We need the rear wall of a deep drawer tray, which also catches the cabinet's lock. The tray is 676.7 mm wide inside, and its sides stand 229 mm above its floor. A hook of 2.5 mm steel comes down from above, its middle 182.85 mm left of the tray's middle as seen from the front. Its tip is 217.2 mm above the tray's floor when open and 205 mm when locked. With the drawer home, the hook's upright rear face stands 8.5 mm ahead of the tray's rear end; from 1 mm ahead of that face its underside rises forward at 30°. The drawer must lock even when it is 4 mm short of home, hold against a 200 N tug, and slide under the lowered hook when pushed in. The tray, of 0.8 mm stainless sheet, needs stiffening at this end. Quantity: 2,000 a year.

The hook comes from above, so the wall needs a level top flange with a window in it. I fold a pan from 0.8 mm stainless 430, open toward the front, with 15 mm flanges to weld to the tray's floor and sides.

The flange's top lies 214.2 mm above the tray's floor. That clears the open hook by 3 mm and lets the locked one in by 9.2 mm.

The window is 10 mm wide, so a 2.5 mm hook has 3.75 mm each side, and 23 mm long for the sloping nose. It starts 4.5 mm from the rear end. The hook's upright face is at 8.5 mm, which leaves the 4 mm asked for. The strip behind the window takes the pull: 200 N / (2.5 × 0.8) = 100 MPa of bearing stress. When the drawer is pushed in, this strip also lifts the hook.

The top flange is 32 mm deep and ends in a 10 mm lip, which stiffens the flange and the tray's end.

The model, in OpenSCAD:

```openscad
// Deep tray back.

$fn = 96;

T = 0.8;
PLATE_T = 2.5;
GAP = 3; // round door and drawer fronts
SIDE = 606;
UNIT = 81;
POST = 38;
X_POST = SIDE - POST;
X_PARTITION = -137;
X_WALL = X_POST - T;
X_TRAY = (X_WALL + X_PARTITION) / 2;
// the tray's floor and rim, from the front's edges
TRAY_UP = 8;
TRAY_DOWN = 2;
TAB = 15;
STRIKER = 32;
STRIKER_DOWN = 15;
STRIKER_LIP = 10;
SLIDE_ROOM = 12.95; // on each side of the tray; a slide takes 12.7 to 13.2
TRAY_W = X_WALL - X_PARTITION - 2 * SLIDE_ROOM;
X_BAR = 31;
WINDOW_L = 23;
WINDOW_W = 10;
WINDOW_LAND = 4.5;

eps = 0.01;

function front_height(units) = units * UNIT - GAP;

function striker_height(units) = front_height(units) - TRAY_DOWN - STRIKER_DOWN;

// box on its back, centred in x, with the two upright edges at y = 0 rounded
module round_back_box(size, r) {
    hull() {
        for (side = [-1, 1])
            translate([side * (size.x / 2 - r), r, 0])
                cylinder(r = r, h = size.z);
        translate([-size.x / 2, size.y / 2, 0])
            cube([size.x, size.y / 2, size.z]);
    }
}

// box on its back, centred in x, with the four edges along x rounded
module round_bar(size, r) {
    hull()
        for (y = [r, size.y - r], z = [r, size.z - r])
            translate([0, y, z])
                rotate([0, 90, 0])
                    cylinder(r = r, h = size.x, center = true);
}

// A pan in the end of the tray, open toward it; the lock bar hooks into the
// window of its top flange, which a lip stiffens.
module tray_back(units) {
    x = TRAY_W / 2 - 3 * T;
    h = striker_height(units) - TRAY_UP - T;
    width = TRAY_W - 2 * T;
    corner = 2 * T;

    // face with the two side flanges
    module sides() {
        difference() {
            translate([0, 0, corner])
                round_back_box([width, TAB, h - 2 * corner], 2 * T);
            translate([0, T, 0])
                round_back_box([width - 2 * T, 2 * TAB, h], T);
        }
    }

    // face with the bottom flange, and the top flange with its lip
    module top_and_bottom() {
        difference() {
            round_bar([2 * x, STRIKER, h], 2 * T);
            translate([0, T, T])
                round_bar([2 * x + 2 * eps, STRIKER - 2 * T, h - 2 * T], T);
            // below the lip
            translate([-width, TAB, -eps])
                cube([2 * width, STRIKER, h - STRIKER_LIP + eps]);
        }
    }

    module window() {
        translate([X_TRAY - X_BAR - PLATE_T / 2, WINDOW_LAND + WINDOW_L / 2, h])
            linear_extrude(2 * PLATE_T, center = true)
                offset(r = T)
                    square([WINDOW_W - 2 * T, WINDOW_L - 2 * T], center = true);
    }

    difference() {
        union() {
            sides();
            top_and_bottom();
        }
        window();
    }
}

tray_back(3);
```
